On the harness of a load frame, each shoulder strap ends in a ladder lock for the lower adjusting strap. This tab ties the lock to the shoulder strap.

Datum: the middle of the lock's fixed bar.

- Bar: 4 × 4.1 mm in section, closed at both ends, with 26 mm free between the lock's sides.
- Shoulder strap: carries webbing 25 mm wide; the tab is sewn to its lower end.
- Pull: up to 210 N, along the strap.
- The lock must swing freely on its bar, and must not come off.
- Rain, sweat and washing.
- One per shoulder: 400 a year.

Webbing doubled round the bar is the simplest tie that can't come off: the bar is closed, so the tab is threaded first and then sewn shut. I cut it on the laser from 1 mm fabric, 25 mm wide. That matches the shoulder webbing and leaves about 1 mm in the lock.

Both layers run back to 36 mm from the bar's middle and lie flat on each other. This gives a field of up to 32 × 25 mm for a seam through tab and strap together. Two layers share the 210 N, so each sees 105 / (25 × 1) = 4.2 MPa.

The loop follows the bar's section and closes right behind it, so the lock swings but doesn't wander.

CAD program (FreeCAD, mm):

```python
"""Lock tab. The origin is the middle of its sewn end, on the underside; the middle of the lock's bar, the datum, lies at x = 36, z = 3.05."""

import math
import FreeCAD as App
import Part
from FreeCAD import Vector

WEB_T = 1
WEB = 25
LAP = 0.1
BAR = 4
TAB_LENGTH = 36


def point(x, z, radius=0, angle=0):
    a = math.radians(angle)
    return Vector(x + radius * math.cos(a), -WEB / 2, z + radius * math.sin(a))


def side(z, bends):
    """One side of the webbing, from its start at a height, round the bends and back to x = 0."""
    edges, here = [], point(0, z)
    for x, z, radius, first, last in bends:
        a, b, c = [point(x, z, radius, angle) for angle in (first, (first + last) / 2, last)]
        edges += [Part.LineSegment(here, a).toShape(), Part.Arc(a, b, c).toShape()]
        here = c
    end = Vector(0, here.y, here.z)
    edges.append(Part.LineSegment(here, end).toShape())
    return edges, end


def tab():
    """Webbing doubled round a bar; both layers are sewn down."""
    front = TAB_LENGTH + BAR / 2 - WEB_T
    back = TAB_LENGTH - BAR / 2 + WEB_T
    top = BAR + LAP
    inner, outer = WEB_T, 2 * WEB_T

    def way(round_bar, onto_tab):
        return [
            (front, 2 * WEB_T, round_bar, -90, 0),
            (front, top, round_bar, 0, 90),
            (back, top, round_bar, 90, 180),
            (back - 3 * WEB_T, top - WEB_T, onto_tab, 0, -90),
        ]

    outside, outside_end = side(0, way(outer, inner))
    inside, inside_end = side(WEB_T, way(inner, outer))
    tail_end = Part.LineSegment(outside_end, inside_end).toShape()
    start = Part.LineSegment(point(0, WEB_T), point(0, 0)).toShape()
    profile = Part.Wire(outside + [tail_end] + inside[::-1] + [start])
    return Part.Face(profile).extrude(Vector(0, WEB, 0))


result = tab()
Part.show(result)
```
